- Rear half of a vacuum gauge's case, closing over its sensor tube and main board. 3,000 a year, plus 3,000 front halves that should share its tooling.
- Datum: the port and tube axes cross in the seam plane, port down.
- Port: 12.7 mm, out through the lower wall, half in each shell.
- End plates: 64 × 41 mm, 53.1 mm either side, lower edges 21 mm below datum. Their 2.9 mm screws sit 17.3 mm from the seam, 17.8 below and 39.8 above.
- Tube cradles at ±24 mm: 4.5 mm thick feet end 17.1 mm from the seam; 2 mm keys reach 1 mm further.
- Main board: 1.6 mm, centred 22 mm above, edge 18 mm from the seam, floating ±0.3 mm.
- Earth springs at ±14 mm touch it 18.3 mm from the seam.
- The front half carries a label 53 mm wide.
- Hand: 150 N across the seam, 38 mm above datum.

Two halves from one tool point to an extrusion in 6063-T6, sawn to 106.2 mm and milled. It is powder coated outside and masked inside for the earth springs.

One wall has a half-round tongue of 0.55 mm radius, the other a groove 0.15 mm larger, so a half turned over fits its twin. Tube and board lie 11 mm either side of mid-height, so two equal slots serve both ways up. They are 2.2 mm wide, which lets the board float.

Half of a 12.9 mm opening is milled in the tongue wall. The hand presses the port against an opening with 150 × 38 / 19.5 = 292 N; the side walls are 2.4 to 3 mm, the face 1.8 to 2.2 mm.

Seats milled across the slot ribs, 17.1 mm from the seam, hold the cradles true to it. The screw ports have 2.3 mm cores for formed threads, and a 1.2 mm slit, so the die needs no closed hollow. The 0.4 mm face recess comes with the shared section.

The model, in CadQuery:

```python
"""Back shell. The origin is in the seam at mid-height, 11 mm above the datum; +Y points down, to the port, and the face is toward -Z."""

from math import hypot, isclose
import cadquery as cq

CASE_L, CASE_H, CASE_D, CORNER_R = 110, 64, 41, 3.2
PLATE_T = 1.9
SHELL_L = CASE_L - 2 * PLATE_T
RECESS_W, RECESS_DEEP = 54, 0.4
GROOVES, GROOVE_PITCH, GROOVE_W, GROOVE_DEEP = 6, 5.6, 2, 0.6
DIE_R = 0.4
FACE_WALL, SIDE_WALL = 2.2, 3
TONGUE_R, TONGUE_PLAY = 0.55, 0.15
RIB_W, RIB_H, SLOT_W, SLOT_Y = 1.4, 2, 2.2, 11
FLOOR = CASE_D / 2 - FACE_WALL  # from the seam to the inside of either face
OPENING_D = 12.9
SCREW_INSET = 3.2
SCREW_CORE = 2.3
BOSS_D = 5.6
BOSS_SLIT = 1.2
SCREW_Y, SCREW_Z = CASE_H / 2 - SCREW_INSET, CASE_D / 2 - SCREW_INSET
CRADLE_X = 24
CRADLE_SEAT_W, CRADLE_SEAT_H = 4.8, 1.2  # milled across the spare board slot, true to the seam


def on_floor_or_boss(edge):
    c = edge.Center()
    return isclose(c.z, -FLOOR, abs_tol=1e-5) or isclose(
        hypot(abs(c.y) - SCREW_Y, c.z + SCREW_Z), BOSS_D / 2, abs_tol=1e-5
    )


def extrusion():
    """One die gives both shells: a tongue on one wall, a groove on the other, a board slot for either way up."""
    end = cq.Workplane("YZ", origin=(-SHELL_L / 2, 0, 0))
    body = (
        end.moveTo(0, -CASE_D / 4)
        .rect(CASE_H, CASE_D / 2)
        .extrude(SHELL_L)
        .edges("|X and <Z")
        .fillet(CORNER_R)
    )
    body = body.cut(end.rect(CASE_H - 2 * SIDE_WALL, 2 * FLOOR).extrude(SHELL_L))
    body = body.cut(end.moveTo(0, -CASE_D / 2).rect(RECESS_W, 2 * RECESS_DEEP).extrude(SHELL_L))
    body = body.cut(
        end.rarray(CASE_H, GROOVE_PITCH, 2, GROOVES)
        .rect(2 * GROOVE_DEEP, GROOVE_W)
        .extrude(SHELL_L)
        .edges("|X")
        .fillet(DIE_R)
    )
    for side in (-1, 1):
        # local x runs along the slit, towards the inside of the case
        boss = end.transformed(offset=(side * SCREW_Y, -SCREW_Z, 0), rotate=(0, 0, 90 + side * 45))
        body = body.union(boss.circle(BOSS_D / 2).extrude(SHELL_L))
        body = body.cut(boss.circle(SCREW_CORE / 2).extrude(SHELL_L))
        body = body.cut(boss.moveTo(BOSS_D / 2, 0).rect(BOSS_D, BOSS_SLIT).extrude(SHELL_L))

        rib_z = RIB_H / 2 - DIE_R - FLOOR
        rib_offset = (SLOT_W + RIB_W) / 2
        body = body.union(
            end.pushPoints([(side * SLOT_Y - rib_offset, rib_z), (side * SLOT_Y + rib_offset, rib_z)])
            .rect(RIB_W, RIB_H + 2 * DIE_R)
            .extrude(SHELL_L)
            .edges("|X")
            .fillet(DIE_R)
        )
    body = body.edges("|X and >Z and (<Y or >Y)").fillet(DIE_R)
    body = body.edges("|X").filter(on_floor_or_boss).fillet(DIE_R)

    seam_y = (CASE_H - SIDE_WALL) / 2
    body = body.union(end.moveTo(seam_y, 0).circle(TONGUE_R).extrude(SHELL_L))
    return body.cut(end.moveTo(-seam_y, 0).circle(TONGUE_R + TONGUE_PLAY).extrude(SHELL_L))


port_side = 1

shell = extrusion()
shell = shell.cut(cq.Workplane("ZX").circle(OPENING_D / 2).extrude(port_side * CASE_H / 2))
shell = shell.cut(
    cq.Workplane("XY", origin=(0, port_side * SLOT_Y, CRADLE_SEAT_H - FLOOR))
    .pushPoints([(-CRADLE_X, 0), (CRADLE_X, 0)])
    .rect(CRADLE_SEAT_W, SLOT_W + 3 * RIB_W)
    .extrude(RIB_H)
)

result = shell
```
